A long thin shaft runs through the middle of a robot's forearm, inside a tube with a 25 mm bore. It turns a bevel gear in the wrist from a spur gear at the elbow. From its rear end, in mm:

- spur gear from 0 to 16 and bevel gear from 1,088 to 1,105, both bored to suit, each needing a firm stop on its inner side;
- needle bearings for a 20 mm shaft, whose rollers run on the shaft itself, at 22 to 38, 986 to 1,002 and 1,066 to 1,082;
- thrust bearings with a 20 mm bore between each gear and the tube.

It carries up to 35 N m in both directions at up to 1,800 rpm and must not whirl. The maker needs 3,000 a year.

Rollers that run on the shaft call for a hard, ground surface, so I saw it from hardened 20 mm bar, 1,105 mm long, and leave the middle plain.

Whirling is the first worry. Over the 964 mm between the rear bearing and the next, a 20 mm steel bar on simple supports has its critical speed near 2,600 rpm, well above 1,800. The pair of bearings at the front holds it straighter still.

Each end is cut down to 18 mm, over 16 mm at the rear and 17 mm at the front. The shoulders are the gears' stops and need no rings or grooves, and the bearings slide over the ends freely.

A 6 mm key seat, 3.5 mm deep, carries the torque at each end. Counted as a round bar of only 14.5 mm, the shaft there sees 16 × 35,000 / (π × 14.5³) = 58 MPa.

CAD program (FreeCAD, mm):

```python
"""J6 shaft. z runs forward from the elbow's axis, so its rear end lies at z = 157. The J5 shaft is the tube round it, and the J4 shaft the tube round that."""

import FreeCAD as App
import Part
from FreeCAD import Vector

FOREARM_LENGTH = 1280
KEY = 6
KEY_LENGTH = 14
KEY_SUNK = 3.5
GEAR_W = 16
MITRE_SEAT = 18  # the small mitre gears and the J6 wheel are pressed on this step, against its shoulder

start, end, d = 157, FOREARM_LENGTH - 18, 20
nose = 35 - 18
edge = 0.3
SHAFT_KEYS = (start + GEAR_W / 2 + 0.5, end - 8.5)


def revolved(corners):
    """Revolves corners (r, z) about the z axis."""
    points = [Vector(r, 0, z) for r, z in corners]
    face = Part.Face(Part.makePolygon(points + points[:1]))
    return face.revolve(Vector(0, 0, 0), Vector(0, 0, 1), 360)


def key_form(x, z, width=KEY, length=KEY_LENGTH):
    """A key that lies along z, with its floor at x."""
    r = width / 2
    h = length / 2 - r
    a, b = Vector(x, -r, z - h), Vector(x, r, z - h)
    c, e = Vector(x, r, z + h), Vector(x, -r, z + h)
    wire = Part.Wire([
        Part.Arc(a, Vector(x, 0, z - h - r), b).toShape(),
        Part.LineSegment(b, c).toShape(),
        Part.Arc(c, Vector(x, 0, z + h + r), e).toShape(),
        Part.LineSegment(e, a).toShape(),
    ])
    return Part.Face(wire).extrude(Vector(KEY, 0, 0))


seat_r, r = MITRE_SEAT / 2, d / 2
rear, front = start + GEAR_W, end - nose  # the shoulders

# every free edge is chamfered
shaft = revolved([
    (0, start),
    (seat_r - edge, start),
    (seat_r, start + edge),
    (seat_r, rear),
    (r - edge, rear),
    (r, rear + edge),
    (r, front - edge),
    (r - edge, front),
    (seat_r, front),
    (seat_r, end - edge),
    (seat_r - edge, end),
    (0, end),
])

result = shaft.cut([key_form(seat_r - KEY_SUNK, z) for z in SHAFT_KEYS])
Part.show(result)
```
